- Front cover of a moving camera carriage. It hides cables and carries a small junction box on its rear.
- Datum: carriage's centre line, at floor level; x across, z up.
- Two uprights, 45 mm wide, stand at x ±295 mm, from z 170 to 1415 mm. Three 45 mm crossbars have their middles at z 402.5, 1192.5 and 1392.5 mm. All have slots for M5 nuts.
- A 45 x 45 mm tie passes forward at x -22.5 mm, level with each crossbar.
- A drive housing, 88 mm in diameter, is put in from the rear, through the cover, at (29.2, 238) mm.
- Switch leads pass at (50, 330) mm in a grommet for a 16 mm hole.
- The box has holes for M5 screws at (135, 280) and (195, 280) mm.
- Travels at 83 mm/s, indoors. Five a year.

The sheet carries little, but it is large and has to be fitted around parts that pass through it. One flat piece of 2 mm 5052, 635 x 1240 mm, covers the frame from z 175 to 1415 mm. The lower edge stays 5 mm above the plate on which the uprights stand. It weighs 0.635 x 1.24 x 2 x 2.7 = 4.3 kg, which one person can hold in place.

Square openings of 47 mm leave 1 mm round the ties; the top one is open at the edge. The drive's hole is 92 mm, 2 mm clear all round.

Eight screws in the uprights and six in the crossbars keep the sheet from rattling. All openings are laser-cut in one set-up, so they agree with each other. The edges are broken, and the panel is painted light grey.

The part in CadQuery (millimetres):

```python
"""Back panel, drawn lying flat: y is the height above the floor (the brief's z), and z runs forward from the uprights' front."""

import cadquery as cq

G = 45
WIDE = 90
HALF = G / 2
CLEAR = {3: 3.4, 4: 4.5, 5: 5.5, 6: 6.6, 8: 9}  # ISO 273
PLATE = 10
SHEET = 2
RUNNER_TOP = 30
BELT_T = 1.7
BELT_TOP = 55
PULLEY_D = 48.2
SHAFT_X, SHAFT_Z = 52, BELT_TOP - BELT_T - PULLEY_D / 2
BLOCK_L = 110
BELL_D = 88
BASE_Z = 40
DECK_Z = BASE_Z + WIDE
TRUCK_Z = DECK_Z + RUNNER_TOP
CAR_Z = TRUCK_Z + PLATE
BOX_SCREWS = 60
TOP_BEAM_Z = 1240
PANEL_W = 635
PANEL_LOW = 175
TOP_TRUCK_Z = TOP_BEAM_Z + WIDE + RUNNER_TOP
PANEL_BARS_Z = (380, 1170, TOP_TRUCK_Z + PLATE)
PANEL_TOP = PANEL_BARS_Z[-1] + G
PANEL_SCREWS_Z = (230, 610, 990, 1340)
PANEL_SCREWS_X = 170
CAMERA_BOX = (165, 280)
PANEL_HOLE = (50, 330)
PANEL_HOLE_D = 16

UPRIGHT_X = PANEL_W / 2 - HALF
PANEL_SCREWS = [(s * UPRIGHT_X, z) for s in (-1, 1) for z in PANEL_SCREWS_Z]
PANEL_BAR_SCREWS = [[(s * PANEL_SCREWS_X, z + HALF) for s in (-1, 1)] for z in PANEL_BARS_Z]
CAMERA_BOX_SCREWS = [(CAMERA_BOX[0] + s * BOX_SCREWS / 2, CAMERA_BOX[1]) for s in (-1, 1)]
CAMERA_MAST_Z = CAR_Z + PLATE + BLOCK_L

panel = (
    cq.Workplane("XY")
    .moveTo(0, (PANEL_LOW + PANEL_TOP) / 2)
    .rect(PANEL_W, PANEL_TOP - PANEL_LOW)
    .extrude(SHEET)
    .edges("|Z")
    .fillet(2)
)

openings = (
    cq.Workplane("XY")
    .pushPoints([(-HALF, z + HALF) for z in PANEL_BARS_Z])
    .rect(G + 2, G + 2)
    .pushPoints([(SHAFT_Z, CAMERA_MAST_Z - SHAFT_X)])
    .circle((BELL_D + 4) / 2)
    .pushPoints([PANEL_HOLE])
    .circle(PANEL_HOLE_D / 2)
    .pushPoints(sum(PANEL_BAR_SCREWS, PANEL_SCREWS + CAMERA_BOX_SCREWS))
    .circle(CLEAR[5] / 2)
    .extrude(SHEET)
)

result = panel.cut(openings)
```
